- Three nested coil springs end on a flat plate. This piece keeps them concentric there and holds a guide tube for the innermost.
- Datum: the plate's face, z = 0, z toward the springs.
- Outer spring: inside diameter 194, rests on the plate itself.
- Middle spring: 184 outside, 144 inside, up to 12 kN; its end stands at z = 8.
- Inner spring: 134 outside, 104 inside, up to 7 kN; its end stands at z = 16.
- Guide tube: plastic, 100 outside, with an 82 mm socket 25 deep. It stands at z = 16 and must not work loose.
- A bronze bush, 55 mm outside, stands 29 mm out of the plate on the same axis. A 45 mm rod slides in it.
- The springs turn slightly as they compress, so their ends rub.
- 1,500 per year.

Every neighbour is round and on one axis, so the piece is a stepped ring, turned from a sawn ring of C45. Steel is chosen for wear under the rubbing spring ends. The pressure is small: 12,000 N on a ring 164 mm across and 20 mm wide is about 1.2 MPa.

The first step is 192 mm across and 8 mm high, and centres the outer spring with 2 mm of play. The middle spring stands on it, round a second step of 142 mm. The inner spring stands on that one, at z = 16, and is centred by its guide tube.

The tube is pressed onto a neck of 82.1 mm, 24 mm long, which is 0.1 mm larger than its socket. This grip alone does not last: a plastic such as acetal grows about 0.0001 mm per mm and kelvin more than steel, or 0.008 mm per kelvin on 82 mm, so 12 K of warming frees the tube, and creep does so sooner. So the neck has two opposite cross holes of 5 mm at z = 28, drilled with the tube in place, 17 mm deep from its outside and so 8 mm into the neck. Spring pins 5 x 16 in them hold the tube, and end 1 mm under its surface, clear of the inner spring. The tube's designer is asked to show the same two holes through its wall, 12 mm from its end. The 55.2 mm bore slips over the bush, which centres the whole stack. No screws are needed, because the springs always press the seat onto its plate.

The model, in build123d:

```python
"""Spring seat."""

import math
from collections import namedtuple
from functools import cache
from build123d import *

LEAD = 0.8  # lead-in chamfer of seats
PILOT_PLAY = 0.2
PITCH = {3: 0.5, 4: 0.7, 5: 0.8, 6: 1, 8: 1.25, 10: 1.5, 12: 1.75, 16: 2, 20: 2.5, 30: 2}
TAP_DRILL = {4: 3.3, 5: 4.2, 6: 5, 8: 6.8, 10: 8.5, 12: 10.2, 16: 14, 20: 17.5, 30: 28}
GLAND_WIDTH = 4
GLAND_DEPTH = 2.3
FUNNEL = 1
FUNNEL_ANGLE = 30
Seat = namedtuple("Seat", "floor shape height core lead", defaults=(0, False))  # a milled face or pocket; shape: a diameter or corners
Holes = namedtuple("Holes", "face spots d depth kind sink fine", defaults=("drill", None, 0))  # kind: drill, point, spot face, dowel, ream, ream through, tap, tap through; fine: a fine pitch
Groove = namedtuple("Groove", "floor d width bore")  # a circlip's groove, in a bore or on a shaft of that size
Gland = namedtuple("Gland", "floor shape")  # an O-ring's groove round an outline, which is the groove's floor
Funnel = namedtuple("Funnel", "face shape")  # the lead-in of a pocket that an O-ring slides into
Turned = namedtuple("Turned", "outside inside", defaults=(None,))  # (diameter, z) outlines, z rising


def outline(corners):
    """A closed wire through corners (x, y) or (x, y, radius)."""
    ends = []
    for k, (x, y, *r) in enumerate(corners):
        here = Vector(x, y)
        back, on = ((Vector(*corners[j % len(corners)][:2]) - here).normalized() for j in (k - 1, k + 1))
        half = math.radians(back.get_angle(on)) / 2
        r = r[0] if r else 0
        ends.append((here + back * (r / math.tan(half)), here + (back + on).normalized() * (r / math.sin(half) - r), here + on * (r / math.tan(half))) if r else (here,))
    edges = []
    for a, b in zip(ends, ends[1:] + ends[:1]):
        edges += [Edge.make_three_point_arc(*a)] if len(a) == 3 else []
        edges += [Edge.make_line(a[-1], b[0])] if (a[-1] - b[0]).length > 1e-6 else []
    return Wire(edges)


def prism(plane, shape, z0, z1):
    """A diameter or an outline, drawn out along the plane's normal."""
    wire = outline(shape) if isinstance(shape, list) else Wire.make_circle(shape / 2)
    return Solid.extrude(plane.offset(z0) * Face(wire), plane.z_dir * (z1 - z0))


def spun(plane, points):
    """An outline of (diameter, z) or (diameter, z, corner radius), revolved about the plane's normal."""
    section = Plane.XZ * Face(outline([(d / 2, *rest) for d, *rest in points]))
    return Solid.revolve(section, 360, Axis.Z).moved(plane.location)


def stepped(z, *steps, bore=False, edge=0.5):
    """The outline of steps (diameter, end) from z on, every outer corner chamfered."""
    cut, points = 2 * edge * (1 if bore else -1), []
    for k, (d, end) in enumerate(steps):
        free = [not 0 <= j < len(steps) or (steps[j][0] - d) * cut > abs(cut) ** 2 for j in (k - 1, k + 1)]
        points += [(d + cut, z), (d, z + edge)] if free[0] else [(d, z)]
        points += [(d, end - edge), (d + cut, end)] if free[1] else [(d, end)]
        z = end
    return points


def section_of(turned):
    inside = turned.inside or [(0, turned.outside[0][1]), (0, turned.outside[-1][1])]
    return Plane.XZ * Face(outline([(d / 2, z) for d, z in turned.outside + inside[::-1]]))


def pitch_of(holes):
    return holes.fine or PITCH[holes.d]


def tap_drill(holes):
    return holes.d - holes.fine if holes.fine else TAP_DRILL[holes.d]


def tap_drill_depth(holes):
    return holes.depth + (3 * pitch_of(holes) if holes.kind == "tap" else 0)


def cutters(features):
    """What seats, holes and grooves take away."""
    for f in features:
        if isinstance(f, Seat) and f.lead:
            yield [spun(f.floor, [(0, 0), (f.shape, 0), (f.shape, f.height - LEAD), (f.shape + 2 * LEAD, f.height), (0, f.height)])]
        elif isinstance(f, Seat):
            yield [prism(f.floor, f.shape, 0, f.height)]
        elif isinstance(f, Groove):
            yield [prism(f.floor, f.d, 0, f.width)]
        elif isinstance(f, Gland):
            yield [Solid.extrude(f.floor * Face(outline(f.shape).offset_2d(2 * GLAND_DEPTH), [outline(f.shape)]), f.floor.z_dir * GLAND_WIDTH)]
        elif isinstance(f, Funnel):
            depth = FUNNEL / math.tan(math.radians(FUNNEL_ANGLE))
            yield [Solid.extrude_taper(f.face.offset(-depth) * Face(outline(f.shape)), f.face.z_dir * depth, -FUNNEL_ANGLE)]
        else:
            mouth = [(0, 0), (f.sink[0], 0), (f.sink[0], -f.sink[1]), (f.d, -f.sink[1])] if f.sink else [(0, 0), (f.d, 0)]
            core, deep = (tap_drill(f), tap_drill_depth(f)) if f.kind == "tap" else (f.d, f.depth)
            tip = [(core, -f.depth), (core, -deep), (0, -deep - 0.3 * core * (core < 25))] if f.kind == "tap" else [(0, -deep - 0.3 * core * (f.kind in ("point", "dowel")))]
            hole = spun(f.face, mouth + [(f.d, -f.depth)] + tip)
            yield [hole.moved(Pos(f.face.x_dir * x + f.face.y_dir * y)) for x, y in f.spots]


def machine(features):
    if features:
        add([tool for tools in cutters(features) for tool in tools], mode=Mode.SUBTRACT, clean=False)


def turned_piece(turned, features=()):
    with BuildPart() as piece:
        revolve(section_of(turned), Axis.Z)
        machine(features)
    return piece.part


Spring = namedtuple("Spring", "wire outside coils free hand seat")  # seat: how high its step is
SEAT_STEP, SEAT_PLAY = 8, 2
SPRINGS = {"Outer spring": Spring(26, 246, 9, 755, "right", 0), "Middle spring": Spring(20, 184, 11.5, 700, "left", SEAT_STEP), "Inner spring": Spring(15, 134, 15, 630, "right", 2 * SEAT_STEP)}
SPIGOTS, INNER_SEAT = [s.outside - 2 * s.wire - SEAT_PLAY for s in SPRINGS.values()], SPRINGS["Inner spring"].seat
GUIDE_SPIGOT = 82
GUIDE_GRIP = 24
GUIDE_D = 100
GUIDE_PIN_D, GUIDE_PIN_DEPTH = 5, 17  # two spring pins 5 x 16 lock the guide tube; their holes are drilled with it in place, from its outside
BUSH_D = 55
SEAT_STEPS = (SPIGOTS[0], SEAT_STEP), (SPIGOTS[1], INNER_SEAT)
SPRING_SEAT = Turned(stepped(0, *SEAT_STEPS, (GUIDE_SPIGOT + 0.1, INNER_SEAT + GUIDE_GRIP), edge=1), stepped(0, (BUSH_D + PILOT_PLAY, INNER_SEAT + GUIDE_GRIP), bore=True))  # centred by the guide bush
SPRING_SEAT_CUTS = [Holes(Plane((0, side * GUIDE_D / 2, INNER_SEAT + GUIDE_GRIP / 2), (1, 0, 0), (0, side, 0)), [(0, 0)], GUIDE_PIN_D, GUIDE_PIN_DEPTH, "point") for side in (-1, 1)]


@cache
def make_spring_seat():
    return turned_piece(SPRING_SEAT, SPRING_SEAT_CUTS)


result = make_spring_seat()
```
